- Carries the 400 V side of one phase round an oblong core limb: 231 V at 12.8 V a turn.
- Current: 722 A, 909 A for evening peaks of a few hours, 12 kA for 2 s in a short circuit. Winding loss at most 0.6 kW at 722 A and 120 °C.
- Datum: the coil's centre. Radii are those of half circles centred on x = ±87.
- Inside: a former of radius 83. Its -x end is flat and carries the 80 x 6 start lead, whose outer face lies on x = -170.
- Outside: a wrap of inner radius 119, which must also enclose the 80 x 6 finish bar at the -x end.
- Height: pressing faces stand 385 apart, with 15 of resin over the conductor's edges at each end.
- Cooling: room air up to 40 °C rises through the coil; 100 K rise allowed.
- 900 a year.

At 12.8 V a turn, 231 V takes 18 turns. I wind them from copper foil 355 high, which fills the height between the end resins. Each layer is then a single turn, so thin film holds the 12.8 V between layers. Foil 1.1 thick gives 722 / (355 x 1.1) = 1.85 A/mm².

The turns lie in three packets of 8 with two air ducts of 6 between them: 3 x 8 + 2 x 6 = 36, the whole room from radius 83 to 119. Every packet so has a duct beside it.

The ducts stop 45° to each side of the lead end. There the turns lie flat on the start lead in a build of 23, and the finish bar's corners stay inside radius 119. With the ducts carried through, the build would be 36 and those corners would reach about 131, outside the wrap. The foil runs off the start lead's edges in straight tangents with R4 corners.

The part in CadQuery (millimetres):

```python
"""LV winding."""

import math
import cadquery as cq

ARC_X = 87
COIL_H = 385
LV_R0 = 83
LV_PACKET = 8
DUCT = 6
DUCT_RS = (LV_R0 + LV_PACKET + DUCT / 2, LV_R0 + 2 * LV_PACKET + 1.5 * DUCT)
LV_R1 = LV_R0 + 3 * LV_PACKET + 2 * DUCT
SEAL_H = 15
FOIL_H = COIL_H - 2 * SEAL_H
LEAD_BUILD, LEAD_CORNER, LEAD_FLANK = 23, 4, 54  # between the leads the turns lie flat, without ducts
DUCT_END = 135
BAR_T = 6
START_FOIL_X = -(ARC_X + LV_R0 - BAR_T / 2)
PHASE_FOIL_X = START_FOIL_X - BAR_T - LEAD_BUILD


def oblong_ring(inner, outer):
    return (
        cq.Workplane("XY")
        .slot2D(2 * (ARC_X + outer), 2 * outer)
        .slot2D(2 * (ARC_X + inner), 2 * inner)
        .extrude(FOIL_H / 2, both=True)
    )


def flattened(radius, flat_x):
    """The oblong with its LV end cut flat at flat_x."""
    end = (
        cq.Workplane("XY")
        .moveTo(flat_x - radius / 2, 0)
        .rect(radius, 2 * radius)
        .extrude(FOIL_H / 2, both=True)
    )
    return (
        cq.Workplane("XY")
        .slot2D(2 * (ARC_X + radius), 2 * radius)
        .extrude(FOIL_H / 2, both=True)
        .cut(end)
    )


def foil():
    """The foil passes over the start lead's edges, and parts round two ducts that stop short of the leads."""
    flank, end = math.radians(LEAD_FLANK), math.radians(DUCT_END)
    touch = (-ARC_X - LV_R0 * math.cos(flank), LV_R0 * math.sin(flank))
    corner = (-ARC_X - LV_R0, LV_R0 * math.tan(flank / 2))
    far = (-ARC_X + 2 * LV_R1 * math.cos(end), 2 * LV_R1 * math.sin(end))
    eye = (
        cq.Workplane("XY")
        .moveTo(ARC_X, -LV_R0)
        .threePointArc((ARC_X + LV_R0, 0), (ARC_X, LV_R0))
        .lineTo(-ARC_X, LV_R0)
        .tangentArcPoint(touch, relative=False)
        .lineTo(*corner)
        .lineTo(corner[0], -corner[1])
        .lineTo(touch[0], -touch[1])
        .tangentArcPoint((-ARC_X, -LV_R0), relative=False)
        .close()
        .extrude(FOIL_H / 2, both=True)
        .edges("|Z")
        .edges("<X")
        .fillet(LEAD_CORNER)
    )
    lead_side = (
        cq.Workplane("XY")
        .polyline([(-ARC_X, 0), far, (far[0], -far[1])])
        .close()
        .extrude(FOIL_H / 2, both=True)
    )
    body = flattened(LV_R1, PHASE_FOIL_X + BAR_T / 2).cut(eye)
    for r in DUCT_RS:
        body = body.cut(oblong_ring(r - DUCT / 2, r + DUCT / 2).cut(lead_side))
    return body


result = foil()
```
